We need the gear housing at the top left of a lifting suit's back frame. Datum: x outward from the suit's mid-plane, y rearward from the upright's front, z up from the post's top.

It stands on the post (x 229.5 to 259.5, y 12 to 52) and stays inside x 259.5 and z 100. Two shafts lie along x at z 52, y 50 and 107. Each needs a 10 x 19 x 5 bearing, flange 21 x 1, with its outboard face at x 203; load 300 N. An 80 mm wheel runs at y 50 and a 38 mm pinion at y 107, from x 205. The pinion's 3 mm pin goes in from behind at x 217, after assembly.

An 8 mm plate at x 254.5, y 1.2 to 130.8, braces the outboard side, which a sheet at x 259.5 shuts: M3 at z 22 and 70 in front, z 52 behind. Its tongue, y 13.1 to 50.9, enters the post. Inboard, a channel ends at x 200: inside y 83 to 131, z 1 to 87, M3 at x 195, z 11 and 77, front and rear. A cover takes three 3.4 mm holes on 42 mm round the front shaft. Twenty a year.

Both bearing bores must hold the gears' 57 mm centres, so I mill the housing from one block of 6061-T6 and cut both seats from the open outboard side in one clamping.

The result is a box 94 mm high and 132 deep. Its walls are 1.2 mm, since 300 N on a bearing is little. The wheel clears the top wall by 0.8 mm. The floor is 2 mm, thinned to 1.2 ahead of the channel except on a land round the front shaft, where the cover's screws sit. A 25 mm boss behind each bearing makes its bore 4 mm long, of which the lead-in takes 0.5: 300 / (19 x 3.5) = 4.5 MPa.

Four 10 mm spigots enter the channel and take its M3 screws, so no separate brackets are needed. The lower wall is notched for the plate's tongue. A 6 mm hole in the rear wall lets the pinion's pin through. The gear room's corners have a 6.5 mm radius for a stout cutter.

The part in FreeCAD (millimetres):

```python
"""Left corner housing. Z counts from 578 mm below the post's top; the crossbeam is the brief's channel, the head plate its 8 mm plate."""

import FreeCAD as App
import Part
from FreeCAD import Vector
from math import cos, radians, sin, tan

PITCH = {3: 0.5, 4: 0.7, 5: 0.8, 6: 1, 8: 1.25}
CLEAR = {3: 3.4, 4: 4.5, 5: 5.5, 6: 6.6, 8: 8.4}
LEAD_IN, PRESS = 0.5, 0.02  # chamfer of a bore; how much under size the bearings' bores are
UPRIGHT_IN = 260
BASE_T = 0.5
POST_D = 40
POST_WALL = 1
POST_OUT = UPRIGHT_IN - BASE_T
POST_Y = 32
POST_TOP = 578
POST_FRONT, POST_REAR = POST_Y - POST_D / 2, POST_Y + POST_D / 2
HEAD_T = 8
HEAD_X = POST_OUT - POST_WALL - HEAD_T / 2
HOUSING_IN, HOUSING_DEEP, HOUSING_TOP, HOUSING_WALL, HOUSING_FLOOR = 200, 132, 672, 1.2, 2
HOUSING_SCREW_Z = (600, 648)
BEAM_FRONT = 82
BEAM_REAR = 131
BEAM_TOP = 666
BEAM_T = 1
BEAM_SCREW_Z = (589, 655)
SPIGOT_LONG = 10
SPIGOT_X = HOUSING_IN - SPIGOT_LONG / 2
CONE_PCD = 42
MODULE = 1
PINION_TEETH = 36
WHEEL_TEETH = 78
GEAR_W = 8
GEAR_HUB = 8
SHAFT_Y = 50
SHAFT_Z = 630
CROSS_Y = SHAFT_Y + MODULE * (PINION_TEETH + WHEEL_TEETH) / 2
GEAR_X = HOUSING_IN + 5
SMALL_BEARING = (10, 19, 5)
SMALL_SEAT = SMALL_BEARING[1] - PRESS
PX = Vector(1, 0, 0)
NX = Vector(-1, 0, 0)
PY = Vector(0, 1, 0)
NY = Vector(0, -1, 0)


def polar(r, angle):
    return r * cos(radians(angle)), r * sin(radians(angle))


def ring(pcd, count, start=0, centre=(0, 0)):
    """Points on a bolt circle."""
    return [(centre[0] + x, centre[1] + y) for x, y in (polar(pcd / 2, start + 360 * k / count) for k in range(count))]


def corner(before, at, after, r):
    """Start, middle and end of the arc that rounds a corner."""
    a, b = (before - at).normalize(), (after - at).normalize()
    half = a.getAngle(b) / 2
    return at + a * (r / tan(half)), at + (a + b).normalize() * (r / sin(half) - r), at + b * (r / tan(half))


def outline(x, long, points, r=0):
    """A prism along X from a polygon of (y, z) points; a point's third number, or r, rounds its corner."""
    flat = [Vector(x, p[0], p[1]) for p in points]
    radii = [p[2] if len(p) > 2 else r for p in points]
    turns = [corner(flat[k - 1], p, flat[(k + 1) % len(flat)], radii[k]) if radii[k] else (p,) for k, p in enumerate(flat)]
    edges = []
    for last, turn in zip(turns[-1:] + turns, turns):
        if (turn[0] - last[-1]).Length > 1e-6:
            edges.append(Part.LineSegment(last[-1], turn[0]).toShape())
        if len(turn) > 1:
            edges.append(Part.Arc(*turn).toShape())
    return Part.Face(Part.Wire(edges)).extrude(Vector(long, 0, 0))


def window(x, long, y0, y1, z0, z1, r=0):
    return outline(x, long, [(y0, z0), (y1, z0), (y1, z1), (y0, z1)], r)


def drill(shape, points, normal, d, deep):
    for p in points:
        shape = shape.cut(Part.makeCylinder(d / 2, deep, Vector(*p), normal * -1))
    return shape


def tap(shape, points, normal, d, deep):
    """Blind tapped holes, drilled two pitches deeper."""
    shape = drill(shape, points, normal, d, deep)
    return drill(shape, points, normal, d - PITCH[d], deep + 2 * PITCH[d])


def sink(shape, points, normal, small, large):
    for p in points:
        shape = shape.cut(Part.makeCone(large / 2, small / 2, (large - small) / 2, Vector(*p), normal * -1))
    return shape


def seat(shape, point, normal, d, deep):
    """A bearing's press-fit bore with its lead-in."""
    shape = drill(shape, [point], normal, d, deep)
    return sink(shape, [point], normal, d, d + 2 * LEAD_IN)


def boss(shape, points, normal, d, high):
    for p in points:
        shape = shape.fuse(Part.makeCylinder(d / 2, high, Vector(*p), normal))
    return shape.removeSplitter()


def make_left_corner_housing():
    wall = HOUSING_WALL
    housing = window(HOUSING_IN, POST_OUT - HOUSING_IN, 0, HOUSING_DEEP, POST_TOP, HOUSING_TOP, 3)
    # gear room
    housing = housing.cut(window(HOUSING_IN + HOUSING_FLOOR, POST_OUT - HOUSING_IN, wall, HOUSING_DEEP - wall, POST_TOP + wall, HOUSING_TOP - wall, 6.5))
    # ahead of the crossbeam the floor is as thin as the walls
    front, rear, low, high, land = wall + 1, BEAM_FRONT - 3, POST_TOP + wall + 1, HOUSING_TOP - wall - 1, CONE_PCD / 2 + 3.5
    points = [(front, low), (rear, low), (rear, SHAFT_Z - land), (SHAFT_Y - land, SHAFT_Z - land, land - 3), (SHAFT_Y - land, SHAFT_Z + land, land - 3), (rear, SHAFT_Z + land), (rear, high), (front, high)]
    housing = housing.cut(outline(HOUSING_IN + wall, HOUSING_FLOOR - wall, points, 6.5))
    # notch for the head plate's tongue
    housing = housing.cut(window(HEAD_X - HEAD_T / 2, 2 * HEAD_T, POST_FRONT + 1, POST_REAR - 1, POST_TOP, POST_TOP + wall))
    # spigots for the crossbeam
    for y in (BEAM_FRONT + BEAM_T, BEAM_REAR - SPIGOT_LONG):
        housing = housing.fuse(window(HOUSING_IN - SPIGOT_LONG, SPIGOT_LONG, y, y + SPIGOT_LONG, POST_TOP + BEAM_T + 4, BEAM_SCREW_Z[0] + 4, 2))
        housing = housing.fuse(window(HOUSING_IN - SPIGOT_LONG, SPIGOT_LONG, y, y + SPIGOT_LONG, BEAM_SCREW_Z[1] - 4, BEAM_TOP - BEAM_T - 4, 2))
    for y in (SHAFT_Y, CROSS_Y):
        housing = boss(housing, [(HOUSING_IN, y, SHAFT_Z)], NX, 25, 2)
        housing = seat(housing, (HOUSING_IN + HOUSING_FLOOR, y, SHAFT_Z), PX, SMALL_SEAT, 4)
    housing = drill(housing, [(HOUSING_IN, y, z) for y, z in ring(CONE_PCD, 3, 60, centre=(SHAFT_Y, SHAFT_Z))], NX, CLEAR[3], HOUSING_FLOOR)
    housing = drill(housing, [(HEAD_X, 0, z) for z in HOUSING_SCREW_Z], NY, CLEAR[3], wall)
    housing = drill(housing, [(HEAD_X, HOUSING_DEEP, SHAFT_Z)], PY, CLEAR[3], wall)
    housing = drill(housing, [(GEAR_X + GEAR_W + GEAR_HUB / 2, HOUSING_DEEP, SHAFT_Z)], PY, 6, wall)  # way for the pinion's pin
    housing = tap(housing, [(SPIGOT_X, BEAM_FRONT + BEAM_T, z) for z in BEAM_SCREW_Z], NY, 3, 7)
    housing = tap(housing, [(SPIGOT_X, BEAM_REAR, z) for z in BEAM_SCREW_Z], PY, 3, 7)
    return housing.removeSplitter()


result = make_left_corner_housing()
Part.show(result)
```
